Two of these hold the stator of a resolver in a motor's rear housing, on opposite sides: 10,000 a year. A fitter eases them, turns the resolver to its zero and tightens them again, perhaps several times.

Radii count from the motor's axis. The resolver's rim ends at 18.5, with its top level with the housing's support; that level can vary slightly from one resolver to the next. Inward of 17.0 its body stands up above the rim. The housing gives support only outward of 24.2; between there and the resolver it lies 0.3 lower. An M3 tapped hole is at 22.0. The housing's wall rises at 25.8.

The screw pulls with about 500 N. The space is closed and dry, but loose chips or flakes would harm the motor.

The part works as a small bridge: one end on the housing's support, the other on the rim, with the screw between. Because the middle touches nothing, the rim is always gripped, whatever its exact height.

It is a flat plate, 8 x 8 and 1.2 thick, with a 3.2 hole. From the hole it reaches 4.6 inward, to radius 17.4. That overlaps the rim by 1.1 and stays 0.4 off the resolver's body. Outward it reaches 3.4, to 25.4, short of the wall.

The rim gets 2.2 / 5.7 of the screw's pull, about 190 N. Its lever to the hole is 3.5, so the 4.8 of metal beside the hole sees about 590 MPa. Mild steel would bend and stay bent; hard-rolled 301 springs back, and needs no plating that could flake.

It is pierced and blanked in one stroke, then tumbled, so no burr scrapes the rim.

CAD program (FreeCAD, mm):

```python
"""Resolver clip.

The origin is the hole's centre, 22.0 from the motor's axis, which lies toward -X; the underside is at z = 0.
"""

import FreeCAD as App
import Part
from FreeCAD import Vector

CLIP_L, CLIP_W, CLIP_T, CLIP_R = 8, 8, 1.2, 1.5
CLIP_NOSE = 4.6


def upright_edges(shape, corners, radius):
    """The vertical edges at the (x, y, corner radius) points with this radius."""
    return [e for e in shape.Edges if any(c[2] == radius and (e.CenterOfMass - Vector(c[0], c[1], CLIP_T / 2)).Length < 1e-6 for c in corners)]


CLIP_CORNERS = [(-CLIP_NOSE, -CLIP_W / 2, 1), (CLIP_L - CLIP_NOSE, -CLIP_W / 2, CLIP_R), (CLIP_L - CLIP_NOSE, CLIP_W / 2, CLIP_R), (-CLIP_NOSE, CLIP_W / 2, 1)]
CLIP_HOLE = 3.2

clip = Part.makeBox(CLIP_L, CLIP_W, CLIP_T, Vector(-CLIP_NOSE, -CLIP_W / 2, 0))
for radius in (1, CLIP_R):
    clip = clip.makeFillet(radius, upright_edges(clip, CLIP_CORNERS, radius))
clip = clip.cut(Part.makeCylinder(CLIP_HOLE / 2, CLIP_T + 2, Vector(0, 0, -1)))

result = clip
Part.show(result)
```
